A signal tower 600 mm tall and weighing about 0.6 kg stands on the left rear arm of an orchard carrier, and needs a seat there. The arm is two upright plates with a 76 mm gap. The tower's foot measures 40 mm across the gap by 72 mm along it, and is 6 mm thick. It has two holes for M6 x 14 screws, 54 mm apart along the arm, on a line 17 mm inboard of the gap's middle. A closed hub drum lies as near as 16 mm below the foot's seat, so nobody can reach underneath. The tower shakes at up to 3 g in rain and mud. Two machines are built a year, with one seat each.

With no access from below, loose nuts are out, so the seat itself has to hold the threads. I use a flat piece of 6 mm S235, laser-cut, bevelled along one edge, tapped and welded between the arm's plates.

Six millimetres gives an M6 thread one diameter of engagement. The screws end 8 mm below the seat, well short of the drum. Shaking makes about 7 N m at the foot (18 N at 0.4 m), or roughly 0.35 kN on the screws over the foot's short half-width. That is light work for M6.

The plate is 76 mm square: it fills the gap, so both arm plates can be welded to it, and it carries the whole 72 mm of the foot. The threads sit 17 mm off its middle, as the tower asks. That brings the foot within 1 mm of the inboard arm plate, which rises up to 16 mm above the seat, so a weld bead on top of that edge would hold the foot up. The plate's upper inboard edge therefore has a 4 mm bevel at 45°, and the weld lies in it, kept below the seat. The foot then bears only 17 mm from the screws on that side, and their 0.35 kN becomes about 0.41 kN, still light work for M6.

The part in CadQuery (millimetres):

```python
"""Beacon plate."""

import cadquery as cq

EAR = 6  # thickness of the tower's foot, and of this plate
ARM_X = 664
ARM_GAP = 76
BEACON_X = -647

BEACON_SCREWS = [(0, -27), (0, 27)]

x = BEACON_X + ARM_X
result = (
    cq.Workplane("XY", origin=(0, 0, -EAR))
    .box(ARM_GAP, 76, EAR, centered=(True, True, False))
    .edges(">Z and >X")
    .chamfer(4)  # keeps the inboard weld below the tower's foot
    .faces(">Z")
    .workplane(origin=(x, 0, 0))
    .pushPoints(BEACON_SCREWS)
    .hole(6)
)
```
